- The finger's control on a pistol-grip power tool. It pushes a switch plunger 8 mm back; the switch's spring returns it.
- Datum: on the plunger's axis, 12 mm behind its tip at rest; x forward, z up.
- Plunger: 6 mm steel, thinned to 5.4 mm from x = 6.5 to its tip, with two rings of barbs, 6.3 mm in diameter, between x = 8 and 11.5.
- Housing opening: 18.5 mm wide, from z = -15.4 to 12.2. Rear stops stand at x = -8.1.
- Forward stop: a block whose rear face is at x = 12.1, from z = 12.2 to 14.6.
- The reversing lever's nose is 3 mm wide, from z = 13.1 to 15.5, with its tip at x = -0.3. In mid-position it must block the trigger; swung aside, it leaves 1.3 mm free beside the centre plane at x = -8, and more ahead of that.
- Finger force up to 100 N, gloves, sweat, falls.
- 200,000 a year, moulded without side cores.

One moulding in PC-ABS does the whole job: it is tough, and can be moulded in a signal colour. It is hollow from the back, with 1.8 mm side walls, so most of it cools evenly, and it leaves the mould in a straight pull. The upper tip is solid ahead of x = 16.5 and about 4 mm thick, and the face is 3 to 4 mm thick ahead of the plunger's socket; both cool last, and their surface may sink.

The body is 18 mm wide, which leaves 0.25 mm of play each side. The face is hollowed for the finger from top to bottom, and its side edges fall back by about 3.5 mm, so no corner presses.

Inside, a boss has a 5.94 mm socket. The 6.3 mm barbs bite into it, so the trigger is simply pushed on.

A rib on top, 1.6 mm wide and 12 mm long, works at both ends. Its front lands on the housing's block at rest. Its back meets the lever's nose when locked, at 100/(1.6 × 2.4) = 26 MPa. With the lever swung aside, it passes with 0.5 mm to spare.

The model, in FreeCAD:

```python
"""Trigger."""

import math

import FreeCAD as App
import Part
from FreeCAD import Vector

DRAFT = 0.6
PLUNGER_D = 6
PLUNGER_END = 12
TRIGGER_WIDTH = 18
TRIGGER_TOP = 12
TRIGGER_BOTTOM = -15.2
TRIGGER_RIB = 12
TRIGGER_FACE = [(24.5, 13), (23.3, 10.8), (20.3, 8.9), (16.8, 5), (15, -2), (16, -8.3), (17.2, -12), (12, -16.5)]  # its upper tip is blunt
TRIGGER_CROWN = [(-9.5, 4.3), (-8.5, 2.7), (-7, 1.4), (-4, 0.4), (0, 0), (4, 0.4), (7, 1.4), (8.5, 2.7), (9.5, 4.3)]  # y, and how far the face falls back there


def polygon_face(points):
    return Part.Face(Part.makePolygon(points + points[:1]))


def narrowing(length):
    """How far a drafted side comes in over the length."""
    return length * math.tan(math.radians(DRAFT))


def drafted_sides(width, height, length):
    """Block along x whose width narrows."""
    y0 = width / 2
    y1 = y0 - narrowing(length)
    z = -height / 2
    profile = [Vector(0, -y0, z), Vector(length, -y1, z), Vector(length, y1, z), Vector(0, y0, z)]
    return polygon_face(profile).extrude(Vector(0, 0, height))


def drafted_top(width, height, length):
    """Block along x whose height narrows."""
    z0 = height / 2
    z1 = z0 - narrowing(length)
    y = -width / 2
    profile = [Vector(0, y, -z0), Vector(length, y, -z1), Vector(length, y, z1), Vector(0, y, z0)]
    return polygon_face(profile).extrude(Vector(0, width, 0))


def behind_finger(depth):
    """All that lies so far behind the trigger's crowned face."""
    wires = []
    for y, fall in TRIGGER_CROWN:
        face = [Vector(x - depth - fall, y, z) for x, z in TRIGGER_FACE]
        spline = Part.BSplineCurve()
        spline.interpolate(face)
        back = Part.makePolygon([face[-1], Vector(-5, y, face[-1].z), Vector(-5, y, face[0].z), face[0]])
        wires.append(Part.Wire([spline.toShape()] + back.Edges))
    return Part.makeLoft(wires, True, False, False, 8)


def trigger_block(wall):
    width = TRIGGER_WIDTH - 2 * wall
    height = TRIGGER_TOP - TRIGGER_BOTTOM - 2 * wall
    length = 16.5 if wall else 30
    r = 3 - wall

    # rounded corner, a quarter of a cone
    y, z = r - width / 2, height / 2 - r
    corner = polygon_face([
        Vector(0, y, z),
        Vector(0, y, z + r),
        Vector(length, y, z + r - narrowing(length)),
        Vector(length, y, z),
    ]).revolve(Vector(0, y, z), Vector(1, 0, 0), 90)
    upper = [corner, corner.mirror(Vector(0, 0, 0), Vector(0, 1, 0))]
    lower = [c.mirror(Vector(0, 0, 0), Vector(0, 0, 1)) for c in upper]

    block = drafted_sides(width, height - 2 * r, length).multiFuse(
        [drafted_top(width - 2 * r, height, length)] + upper + lower
    ).removeSplitter()
    block.translate(Vector(0, 0, (TRIGGER_TOP + TRIGGER_BOTTOM) / 2))
    return block.common(behind_finger(1.2 * wall))


def trigger_room():
    """Round the socket that the plunger's barbs bite into"""
    r, mouth = PLUNGER_D / 2 - 0.03, PLUNGER_END - 5
    profile = [(mouth, r), (mouth, 4.5), (20, 4.7), (20, 0), (PLUNGER_END, 0), (PLUNGER_END, r)]
    socket = polygon_face([Vector(x, y, 0) for x, y in profile]).revolve(
        Vector(0, 0, 0), Vector(1, 0, 0), 360
    )
    return trigger_block(1.8).cut(socket)


def trigger_outside():
    # rib that the reversing lever blocks
    rib = drafted_sides(1.6, 4.4, TRIGGER_RIB).common(drafted_top(1.6, 4.4, TRIGGER_RIB))
    rib.translate(Vector(0, 0, TRIGGER_TOP + 1.3))
    return trigger_block(0).fuse(rib)


result = trigger_outside().cut(trigger_room()).removeSplitter()
Part.show(result)
```
